Joins a bought motor to a gearbox housing and keeps the two on one axis.

- Datum: the housing's rear end, z = 0, toward the gears.
- Motor: front face at z −2; boss 6.15 mm across, 1.7 high; two M2 threads 6.15 mm from the axis at 90° and 270°, only 1.5 mm deep. Its screws are M2 × 3.5, with heads 4 mm across and 1.6 high.
- Housing: 17 mm bore, open at z = 0 with a 0.3 mm chamfer at its mouth. Four radial M2 × 6 screws come through its wall at z 2.2, at 45°, 135°, 225° and 315°, and end 3.85 mm from the axis.
- A thin washer needs backing at z 4.
- A 4.38 mm pinion on the motor's shaft passes through the middle and must run true to the housing.
- The whole slides into a 22 mm tube.
- Load: 6.8 N mm of motor torque and the motor's weight.
- Dry rooms; 200,000 a year.

The load is tiny and the shape is busy, so this is a zinc die casting, nickel-finished. Apart from the screw holes, only the surfaces that set alignment are machined: the spigot, 16.95 mm for the 17 mm bore, and the 6.2 mm pilot for the motor's boss. Both are turned in one chucking, so the pinion follows the housing's axis.

The rim is 20 mm across and 2 mm thick. A 3.5 mm screw through it leaves exactly the 1.5 mm that the motor's thread can take.

The spigot is 4 mm long, to back the washer. Four drafted notches, 4.6 mm wide at the rim, divide it into lugs. Two of them take the motor screws' heads, and all four keep the casting's wall even. The lugs stand at 45°, where the radial screws arrive, and give them about 4.6 mm of thread. A 0.3 mm fillet runs round the lugs' feet, inside the chamfer of the housing's mouth.

The part in FreeCAD (millimetres):

```python
"""Adapter."""

import math

import FreeCAD as App
import Part
from FreeCAD import Vector

BODY_D = 20
SKIRT_BORE = 17
LEAD_IN = 0.3
M2 = 2
M2_CLEAR = 2.2
SCREWS = 4
SCREW_ANGLE = 45
SCREW_EDGE = 2.2
RIM_T = 2
SPIGOT_D, SPIGOT_L = SKIRT_BORE - 0.05, 4
PILOT_D = 6.2  # centres the 130 motor's boss
NOTCH_W, DRAFT, ROOT_R = 4.6, 2, 0.3  # notches between the spigot's lugs take the motor screws' heads
MOTOR_SCREW_R, MOTOR_SCREW_ANGLES = 6.15, (90, 270)

Z = Vector(0, 0, 1)


def polar(r, angle):
    return Vector(r * math.cos(math.radians(angle)), r * math.sin(math.radians(angle)), 0)


def screw_holes(z):
    """One hole for each housing screw, running outward at height z."""
    ways = [polar(1, SCREW_ANGLE + k * 360 / SCREWS) for k in range(SCREWS)]
    return [Part.makeCylinder(M2 / 2, BODY_D / 2 - M2, way * M2 + Vector(0, 0, z), way) for way in ways]


def notch():
    """The notch on +X: a round inner end and straight flanks, widening upward."""
    low = NOTCH_W / 2
    high = low + SPIGOT_L * math.tan(math.radians(DRAFT))
    centre = Vector(MOTOR_SCREW_R, 0, 0)
    end = Part.makeCone(low, high, SPIGOT_L, Vector(0, 0, 0), Z, 180)
    end.rotate(Vector(0, 0, 0), Z, 90)
    end.translate(centre)
    section = Part.makePolygon([
        centre + Vector(0, -low, 0),
        centre + Vector(0, low, 0),
        centre + Vector(0, high, SPIGOT_L),
        centre + Vector(0, -high, SPIGOT_L),
        centre + Vector(0, -low, 0),
    ])
    return end.fuse(Part.Face(section).extrude(Vector(NOTCH_W, 0, 0))).removeSplitter()


def adapter_body():
    """Rim and spigot. The rim's front is z = 0."""
    spigot = Part.makeCylinder(SPIGOT_D / 2, SPIGOT_L)
    spigot = spigot.makeChamfer(LEAD_IN, [e for e in spigot.Edges if e.BoundBox.ZMin > SPIGOT_L / 2])
    for k in range(SCREWS):
        cutter = notch()
        cutter.rotate(Vector(0, 0, 0), Z, k * 360 / SCREWS)
        spigot = spigot.cut(cutter)
    rim = Part.makeCylinder(BODY_D / 2, RIM_T, Vector(0, 0, -RIM_T))
    pilot = Part.makeCylinder(PILOT_D / 2, SPIGOT_L + RIM_T, Vector(0, 0, -RIM_T))
    body = spigot.fuse(rim).removeSplitter()

    # the spigot's outline where it meets the rim
    reach = (SPIGOT_D + BODY_D) / 4
    root = App.BoundBox(-reach, -reach, -0.1, reach, reach, 0.1)
    return body.makeFillet(ROOT_R, [e for e in body.Edges if root.isInside(e.BoundBox)]).cut(pilot)


adapter = adapter_body()
for angle in MOTOR_SCREW_ANGLES:
    adapter = adapter.cut(
        Part.makeCylinder(M2_CLEAR / 2, RIM_T, polar(MOTOR_SCREW_R, angle) - Vector(0, 0, RIM_T))
    )
for hole in screw_holes(SCREW_EDGE):  # tapped M2
    adapter = adapter.cut(hole)

result = adapter
Part.show(result)
```
